This part ties the tops of eight posts together and carries the upper body panels of a feed robot. 100 a year.

Positions are from the middle of the robot, x forward, y sideways:
- Posts, 40 mm square, end under it at (-1230, ±490), (-330, ±655), (250, ±655) and (1200, ±465).
- The shell around it is a rounded oblong, 720 mm in half width, reaching 1,480 forward and 1,525 back, all over its outside. Its wall is 4.5 to 5 mm thick, and leans in by 16° at the nose. Keep 10 mm off it.
- Panel brackets with 55 mm feet are welded on top, all along the edge.
- Two scanner masts, 330 mm wide with 55 mm feet, are welded on top across the middle, from x = ±1170 outward.
- The finished tub is lowered through it: half width 586, from x = -1020 to 1060.
- Four cables up to 8 mm thick rise at x = -1298, in a row 140 mm wide. They pass a rubber grommet that snaps into a 44 x 180 mm opening. The same grommet sits at x = 1298, where no cable passes yet.
- M12 antennas stand at (1370, 130) and (-1370, -130).
- Side load: 300 N midway between posts up to 980 mm apart.

Posts, brackets, antennas and cables all need their places in one plane. I cut the ring whole from 5 mm S355 plate, so the laser sets the outline and every opening in one go. A ring welded from strips would save plate but could pull out of shape. The price is a large offcut from the middle.

The outer edge follows the shell 17 mm inside its outer face. 14 mm would miss the 10 mm: behind the wall it leaves about 9 mm along the sides, and 7.5 mm at the nose, where the shell leans in. 17 mm leaves 17 - 5 = 12 mm along the sides. At the nose the wall is 4.5 mm thick and comes in 1.5 mm over the plate's thickness, which leaves (17 - 1.5) x cos 16° - 4.5 = 10.4 mm. The ring is still 77 mm wide at its narrowest. The opening is 618 mm in half width where the tub is widest, which leaves 32 mm a side for lowering it, and narrows toward the ends. The ring stays about 75 mm wide or more, enough for a 55 mm bracket foot.

Sideways it is stiff, because the plate lies flat: 300 N x 980 / 4 = 74 Nm on 5 x 75² / 6 = 4,690 mm³ is 16 MPa.

Each end has a 44 x 180 mm cable opening and a 12.5 mm antenna hole. The posts are welded on from below.

CAD program (CadQuery, mm):

```python
"""Top hoop."""

import math
import cadquery as cq

SKIN = [
    (650, 40, 1420, 40, 1250, 40, 1.9),
    (704, 120, 1497, 120, 1375, 120, 2.0),  # hem
    (727, 200, 1535, 200, 1440, 200, 2.35),
    (734, 280, 1549, 280, 1485, 280, 2.7),
    (735, 390, 1556, 390, 1525, 390, 2.95),
    (735, 520, 1558, 520, 1542, 520, 3.0),
    (734, 850, 1557, 850, 1542, 850, 3.0),
    (733, 1150, 1556, 1130, 1542, 1150, 3.0),
    (731, 1400, 1547, 1310, 1541, 1400, 3.0),
    (726, 1510, 1518, 1430, 1537, 1510, 3.0),  # shoulder under the waist
    (706, 1595, 1478, 1530, 1516, 1595, 3.0),
    (701, 1628, 1470, 1565, 1510, 1628, 3.0),  # waist groove
    (717, 1690, 1486, 1605, 1524, 1690, 3.0),
    (720, 1725, 1489, 1640, 1526, 1725, 3.0),  # ridge
    (706, 1870, 1448, 1835, 1474, 1850, 2.95),
    (675, 1965, 1466, 1945, 1428, 1945, 2.85),
    (654, 2004, 1502, 2014, 1410, 1988, 2.72),
    (641, 2025, 1546, 2056, 1452, 2018, 2.6),  # lip under the scanner slot
    (626, 2045, 1560, 2095, 1498, 2045, 2.5),  # edge of the visors
    (585, 2088, 1515, 2140, 1432, 2082, 2.45),
    (520, 2126, 1320, 2180, 1180, 2126, 2.5),  # crown
    (470, 2140, 1050, 2176, 990, 2140, 2.5),
    (200, 2174, 500, 2178, 520, 2174, 2.5),
]
BROW_Y = 682  # half width of a swelling lower down on the shell, which ends below this ring
TOP_HOOP_Z = (1715, 1720)
PLAN_INSET = 17  # of the ring's edge from the shell's outside; keeps 10 behind the wall, even where it leans in at the nose
HOOP_WAY = (44, 180, 20)
HOOP_OPENING = [(-1160, 480, 20), (-800, 590, 300), (-400, 618, 300), (480, 618, 100), (620, 570, 100), (900, 570, 200), (1160, 440, 40)]
CABINET_T = 3
CABINET_X = -1190
ENTRY_Z = 105
ANTENNA_AT = (1370, 130)


def cos(a):
    return math.cos(math.radians(a))


def sin(a):
    return math.sin(math.radians(a))


def ease(f):
    f = min(max(f, 0), 1)
    return f * f * (3 - 2 * f)


def outline(corners):
    """A closed path of lines through corners (x, y, r), each rounded."""
    points = [cq.Vector(c[0], c[1]) for c in corners]
    wire = cq.Workplane("XY")
    for k, (p, (_, _, r)) in enumerate(zip(points, corners)):
        a, b = (points[k - 1] - p).normalized(), (points[(k + 1) % len(points)] - p).normalized()
        half = math.acos(a.dot(b)) / 2
        start, end = p + a * (r / math.tan(half)), p + b * (r / math.tan(half))
        middle = p + (a + b).normalized() * (r / math.sin(half) - r)
        wire = wire.lineTo(start.x, start.y) if k else wire.moveTo(start.x, start.y)
        wire = wire.threePointArc((middle.x, middle.y), (end.x, end.y))
    return wire.close()


def both_edges(corners):
    return corners + [(c[0], -c[1], *c[2:]) for c in corners[::-1] if c[1]]


def count_up_to(values, limit):
    """How many of the rising values are no greater than the limit."""
    return sum(v <= limit for v in values)


STEPS = [sum(math.dist(a[k:k + 2], b[k:k + 2]) for k in (0, 2, 4)) / 3 for a, b in zip(SKIN, SKIN[1:])]
RUN = [sum(STEPS[:k]) for k in range(len(STEPS) + 1)]
RATES = [[(v - u) / h for u, v in zip(a, b)] for a, b, h in zip(SKIN, SKIN[1:], STEPS)]
SLOPES = [RATES[0], *([2 * p * q / (p + q) if p * q > 0 else 0 for p, q in zip(a, b)] for a, b in zip(RATES, RATES[1:])), RATES[-1]]


def skin_row(run):
    """The row at that distance up the shell, on curves that never overshoot the given rows."""
    k = min(max(count_up_to(RUN, run) - 1, 0), len(STEPS) - 1)
    h = STEPS[k]
    t = (run - RUN[k]) / h
    return [(1 + 2 * t) * (1 - t) ** 2 * a + t * (1 - t) ** 2 * h * p + t * t * (3 - 2 * t) * b + t * t * (t - 1) * h * q
            for a, b, p, q in zip(SKIN[k], SKIN[k + 1], SLOPES[k], SLOPES[k + 1])]


def skin_point(turn, run):
    """A point of the shell's outside; turn goes from the nose (0) over the near side to the tail (180)."""
    half, side_z, nose, nose_z, tail, tail_z, n = skin_row(run)
    r = (abs(cos(turn)) ** n + abs(sin(turn)) ** n) ** (-1 / n)
    u, fore = r * cos(turn), ease(0.5 + r * cos(turn))
    x, y = u * (tail + (nose - tail) * fore), half * r * sin(turn)
    z = side_z + ((nose_z if u > 0 else tail_z) - side_z) * u ** 4
    swell = ease((x - 700) / 400) * ease((1500 - x) / 360) * ease((z - 240) / 280) * ease((1440 - z) / 320)
    return x, -y - math.copysign(swell * max(BROW_Y - abs(y), 0) * ease((abs(y) - 200) / 330), y), z


def normal(surface, s, t):
    """The direction that points out of a surface."""
    (ax, ay, az), (bx, by, bz) = ([q - p for p, q in zip(surface(s - ds, t - dt), surface(s + ds, t + dt))] for ds, dt in ((0, 2), (0.2, 0)))
    return cq.Vector(ay * bz - az * by, az * bx - ax * bz, ax * by - ay * bx).normalized()


def skin_at(x=None, y=None, z=None, turn=None, end=1):
    """Turn and run of the place on the near side that has two given coordinates; end says nose (1) or tail (-1) where x is open."""
    def miss(a, s):
        return [v - w for v, w in zip((*skin_point(a, s), a), (x, y, z, turn)) if w is not None]
    a = turn if turn is not None else 90 - 70 * (end if x is None else x / 1560)
    s = RUN[-3] if z is None else RUN[count_up_to([row[1] for row in SKIN], z) - 1]
    for _ in range(60):
        (f, g), (fa, ga), (fs, gs) = miss(a, s), miss(a + 0.01, s), miss(a, s + 0.1)
        if abs(f) + abs(g) < 1e-4:
            break
        fa, ga, fs, gs = (fa - f) / 0.01, (ga - g) / 0.01, (fs - f) / 0.1, (gs - g) / 0.1
        a -= min(max((f * gs - g * fs) / (fa * gs - ga * fs), -8), 8)
        s -= min(max((g * fa - f * ga) / (fa * gs - ga * fs), -40), 40)
    return a, s


def plan(z):
    """The shell's outline at a height, drawn in to clear the panels."""
    near = []
    for turn in range(0, 181, 5):
        a, s = skin_at(turn=turn, z=z)
        (x, y, _), n = skin_point(a, s), normal(skin_point, a, s)
        inset = cq.Vector(n.x, n.y).normalized() * PLAN_INSET
        near.append((x - inset.x, y - inset.y))
    points = near + [(x, -y) for x, y in near[-2:0:-1]] + near[:1]
    wire = cq.Workplane("XY").moveTo(*points[0])
    for middle, end in zip(points[1::2], points[2::2]):
        wire = wire.threePointArc(middle, end)
    return wire.close()


def cabinet_spot(x, z):
    """The place, from the robot's middle, of a point in the electric cabinet below: x across it, z out from its back wall. The cables rise from there."""
    return CABINET_X - CABINET_T - z, -x


HOOP_WAY_SPOTS = [(end * cabinet_spot(0, ENTRY_Z)[0], 0) for end in (-1, 1)]


def hoop(z):
    thickness = z[1] - z[0]
    length, width, r = HOOP_WAY
    opening = outline(both_edges(HOOP_OPENING)).extrude(2 * thickness, both=True)
    ways = (
        cq.Workplane("XY")
        .pushPoints(HOOP_WAY_SPOTS)
        .box(length, width, 4 * thickness)
        .edges("|Z")
        .fillet(r)
    )
    return plan(z[0]).extrude(thickness).cut(opening).cut(ways)


antenna_holes = (
    cq.Workplane("XY")
    .pushPoints([(end * ANTENNA_AT[0], end * ANTENNA_AT[1]) for end in (-1, 1)])
    .circle(12.5 / 2)
    .extrude(10, both=True)
)

result = hoop(TOP_HOOP_Z).cut(antenna_holes)
```
